Two posts on a robot's lower arm end the travel of its elbow, which makes 400 posts a year. Each stands in a Ø44 socket, bored 60 mm deep into an iron casting, with an M8 thread in the middle of the socket's floor. Above the casting's face it carries a bought polyurethane sleeve, 44 mm bore, 80 mm outside and 38 mm long, which starts 2 mm off the face. A block on the elbow strikes the sleeve between 14 and 40 mm above the face, with up to 92 kN from the drive's peak torque and gravity together. The post must not bend for good, and must come out if it is ever damaged.

Bending at the socket's mouth decides the material. The blow centres 27 mm above the face, so the moment is 92 kN × 27 mm = 2,480 N m. On a Ø44 section that gives about 300 MPa. Plain structural steel would be close to yielding, while quenched and tempered 42CrMo4 holds about twice that.

The post is one plain cylinder, 100 mm long: 60 in the socket and 40 above, level with the sleeve's end. At Ø43.97 it slides into the bore by hand. The socket takes the side load, so a single M8 screw down the middle only has to keep the post in. Its head seats 22 mm deep in a counterbore, which ends 18 mm above the highly stressed section at the socket's mouth. Both ends are chamfered 1 mm. The whole shape is turned from bar.

The model, in build123d:

```python
"""Stop post."""

import math
from typing import NamedTuple
from build123d import *

PLAY = 0.03                 # off each spigot that is slid into its seat
CLEAR = {3: 3.4, 4: 4.5, 5: 5.5, 6: 6.6, 8: 9, 10: 11, 12: 13.5, 16: 17.5, 20: 22}
COUNTERBORE = {5: 9.5, 6: 11, 8: 14.5, 10: 17.5, 12: 20, 16: 26}
POST = 44
POST_HEIGHT = 40
POST_SOCKET = 60


def outline(plane, points):
    """A face through points (x, y); a third number rounds that corner."""
    runs = []
    for before, here, after in zip([points[-1], *points], points, [*points[1:], points[0]]):
        p = Vector(here[:2])
        if len(here) < 3:
            runs.append((p,))
            continue
        a, b = (Vector(before[:2]) - p).normalized(), (Vector(after[:2]) - p).normalized()
        half = math.acos(a.dot(b)) / 2
        leg = here[2] / math.tan(half)
        runs.append((p + a * leg, p + (a + b).normalized() * (here[2] / math.sin(half) - here[2]), p + b * leg))
    edges = []
    for run, following in zip(runs, [*runs[1:], runs[0]]):
        if len(run) == 3:
            edges.append(Edge.make_three_point_arc(*run))
        if (run[-1] - following[0]).length > 1e-6:
            edges.append(Edge.make_line(run[-1], following[0]))
    face = Face(Wire(edges))
    return plane * (face if face.normal_at().Z > 0 else -face)


def machine(features):
    add([solid for feature in features for solid in feature.solids()], mode=Mode.SUBTRACT)


class Turned(NamedTuple):
    """A turned body along z from start: outside and inside are steps (diameter, z at which it ends); 0 inside is solid."""
    start: float
    outside: list
    inside: list = []
    edge: float = 0.5

    def path(self, inner=False):
        """(r, z) along the outside or the inside, with each outer corner chamfered; screw holes are left as drilled."""
        rows, way, z, points = self.inside if inner else self.outside, -1 if inner else 1, self.start, []
        for k, (d, end) in enumerate(rows or [(0, self.outside[-1][1])]):
            proud = [d > 18 * inner and (not 0 <= n < len(rows) or way * (d - rows[n][0]) >= 2 * self.edge) for n in (k - 1, k + 1)]
            points += [(d / 2 - way * self.edge, z), (d / 2, z + self.edge)] if proud[0] else [(d / 2, z)]
            points += [(d / 2, end - self.edge), (d / 2 - way * self.edge, end)] if proud[1] else [(d / 2, end)]
            z = end
        return [p for k, p in enumerate(points) if k == 0 or math.dist(p, points[k - 1]) > 1e-6]

    def section(self):
        return outline(Plane.XZ, self.path() + self.path(inner=True)[::-1])


POST_BODY = Turned(-POST_SOCKET, [(POST - PLAY, POST_HEIGHT)], [(CLEAR[8], POST_HEIGHT - 22), (COUNTERBORE[8], POST_HEIGHT)], 1)
body = POST_BODY
features = ()

with BuildPart() as piece:
    revolve(body.section(), Axis.Z)
    if features:
        machine(features)

result = piece.part
```
